Behind the keypad film of a laboratory machine there must be something stiff that holds the film flat, frames the display and carries the key board. 200 a year.

Datum: u from the panel's middle, v up its face from the lower corners. It lies in a recess with these edges: upper corners (±150.5, 81.5), crown 90.5, waist ±142.5 at v = 42, lower corners (±115.5, -0.5), sag to -3.5; its corners are rounded to 4 mm. It is taped to a rim there.

The display's glass, 108 x 62 mm with 1 mm corner radii, is centred at v = 45.5 and stands 1.5 mm proud of its frame. The film laps 3 mm onto the glass all round, so plate and glass must lie level.

Embossed keys, 20 x 9 mm: (-116.5, 63), (-89, 63), (-116.5, 43), (-89, 43), (101, 64.5), (101, 29.5), (71, 23.5). Upright, 9 x 20: (81, 47), (121, 47). Centre key, 21 x 17: (101, 47). The switches' plungers reach them from behind.

The board hangs on six M3 posts: (±68, 72), (-102, 22), (102, 15), (-133, 53), (128, 68).

The glass stands 1.5 mm proud of its frame, and that sets the thickness: in a 1.5 mm plate it ends flush, and the film sticks to both without a step. Aluminium 5052 is stiff enough at that thickness, doesn't rust behind the film and is simply laser-cut.

The outline follows the recess with 0.5 mm to spare. The display's opening is 108.4 x 62.4 mm, 0.2 mm wider than the glass on each side, so the film has almost no gap to bridge.

Each key has an opening 1.5 mm larger all round than its emboss. That strip of free film lets the key give when it is pressed. Round the centre key this leaves bars of only 1.5 to 2 mm, hardly wider than the sheet is thick, which the laser can still cut cleanly.

Six 4.2 mm holes take press-in posts, so no screw head lifts the film.

CAD program (build123d, mm):

```python
"""Panel plate."""

from build123d import *

DOWN = (0, 0, -1)
UP = (0, 0, 1)
BELOW = (Align.CENTER, Align.CENTER, Align.MAX)
CLINCH = {3: (4.2, 6.3, 1.5), 4: (5.4, 7.9, 2), 5: (6.4, 8.7, 2)}  # hole, body, height
SHEET_T = 1.5
SHIELD = ((150, 81), 90, (142, 42), (115, 0), -3)  # top corner, crown, waist, bottom corner, sag
KEY_WEB = 1.5
SCREEN_V = 45.5
COVER_GLASS = (108, 62)
GLASS_GAP = 0.2
LEFT_KEYS = [(u, v, 20, 9) for v in (63, 43) for u in (-116.5, -89)]  # centre, width, height
RIGHT_KEYS = [(101, 64.5, 20, 9), (101, 29.5, 20, 9), (81, 47, 9, 20), (121, 47, 9, 20), (101, 47, 21, 17), (71, 23.5, 20, 9)]
PANEL_POSTS = [(-68, 72), (68, 72), (-102, 22), (102, 15), (-133, 53), (128, 68)]


def on(points, way, lift=0):
    """Places at the points, their z along way, lifted along it."""
    return [Plane(Vector(p) + Vector(way) * lift, z_dir=way).location for p in points]


def bore(points, way, d, depth, lift=0):
    """Round holes, sunk from a face that looks along way."""
    with Locations(*on(points, way, lift)):
        Cylinder(d / 2, depth, align=BELOW, mode=Mode.SUBTRACT)


def shield(plane, sizes, radius, inset=0):
    """The control panel's outline: four arcs with rounded corners."""
    top, crown, waist, foot, sag = sizes
    with BuildSketch() as sketch:
        with BuildLine():
            ThreePointArc((-top[0], top[1]), (0, crown), top)
            ThreePointArc((-foot[0], foot[1]), (0, sag), foot)
            mirror(ThreePointArc(top, waist, foot), Plane.YZ)
        make_face()
        if inset:
            offset(amount=-inset, kind=Kind.INTERSECTION)
        fillet(sketch.vertices(), radius)
    return plane * sketch.sketch.face()


def key_shapes(plane, grow=0):
    with BuildSketch(plane) as sketch:
        for u, v, wide, high in LEFT_KEYS + RIGHT_KEYS:
            with Locations((u, v)):
                RectangleRounded(wide + 2 * grow, high + 2 * grow, 4 + grow)
    return sketch.sketch


def screen_shape(size, radius):
    with BuildSketch() as sketch:
        with Locations((0, SCREEN_V)):
            RectangleRounded(*size, radius)
    return sketch.sketch


with BuildPart() as plate:
    extrude(shield(Plane.XY, SHIELD, 4), SHEET_T, UP)
    extrude(key_shapes(Plane.XY, KEY_WEB), SHEET_T, mode=Mode.SUBTRACT)
    extrude(screen_shape([size + 2 * GLASS_GAP for size in COVER_GLASS], 1), SHEET_T, mode=Mode.SUBTRACT)
    bore([(u, v, 0) for u, v in PANEL_POSTS], DOWN, CLINCH[3][0], SHEET_T)

result = plate.part
```
